- Closes the back of a rover's rear axle block, which is opened to reach the cables. It must keep sand out.
- Block's rear face: 76 mm wide, 62 mm high, round an opening of 62 x 57 mm.
- Threads: M2.5, 35.5 mm either side of the middle, 12 mm above and below it.
- A rebate 66 mm wide and 1 mm deep runs the full height of the face. A foam gasket 1.5 mm thick, glued to this part, is pressed into it and pushes back with about 40 N.
- Beside the rebate the part seats on metal.
- Two a year.

Only the foam loads this piece, so flat sheet will do. The question is whether it stays flat enough between two columns of screws 71 mm apart.

In 1.5 mm 5052, with all 40 N taken at mid-span, the sheet bows by about 0.25 mm. The gasket is squeezed by 0.5 mm, so it still touches everywhere. A 1 mm sheet would be over three times as limp, and the foam in the middle could lose more than half of its squeeze.

The outline follows the block's face, 76 x 62 mm, with corners of 1 mm radius. The holes are 2.9 mm. The laser cuts all of it in one go; then the sheet is tumbled to take off the edge and anodised. Milling a rim or a lip would add work without sealing better, because the rebate in the block already limits how far the foam is pressed.

CAD program (FreeCAD, mm):

```python
"""Block cover. Sketch x runs across the block's rear face and y up; the origin is 2 mm below the middle of that face."""

import FreeCAD as App
import Part
from FreeCAD import Vector

CLEAR = {2.5: 2.9, 3: 3.4, 4: 4.5, 5: 5.5, 8: 9}
BLOCK_HALF_Y = 38
BLOCK_LOW = -29
BLOCK_TOP = 33
BLOCK_COVER_T = 1.5
BLOCK_COVER_HOLES = [(y, z) for y in (-35.5, 35.5) for z in (-10, 14)]


def rounded_block(inset_y, inset_z, r, t):
    width = 2 * (BLOCK_HALF_Y - inset_y)
    height = BLOCK_TOP - BLOCK_LOW - 2 * inset_z
    block = Part.makeBox(width, height, t, Vector(-width / 2, BLOCK_LOW + inset_z, 0))
    upright = [e for e in block.Edges if abs(e.CenterOfMass.z - t / 2) < 1e-6]
    return block.makeFillet(r, upright)


cover = rounded_block(0, 0, 1, BLOCK_COVER_T)
holes = [
    Part.makeCylinder(CLEAR[2.5] / 2, BLOCK_COVER_T + 2, Vector(y, z, -1))
    for y, z in BLOCK_COVER_HOLES
]
cover = cover.cut(holes)

result = cover
Part.show(result)
```
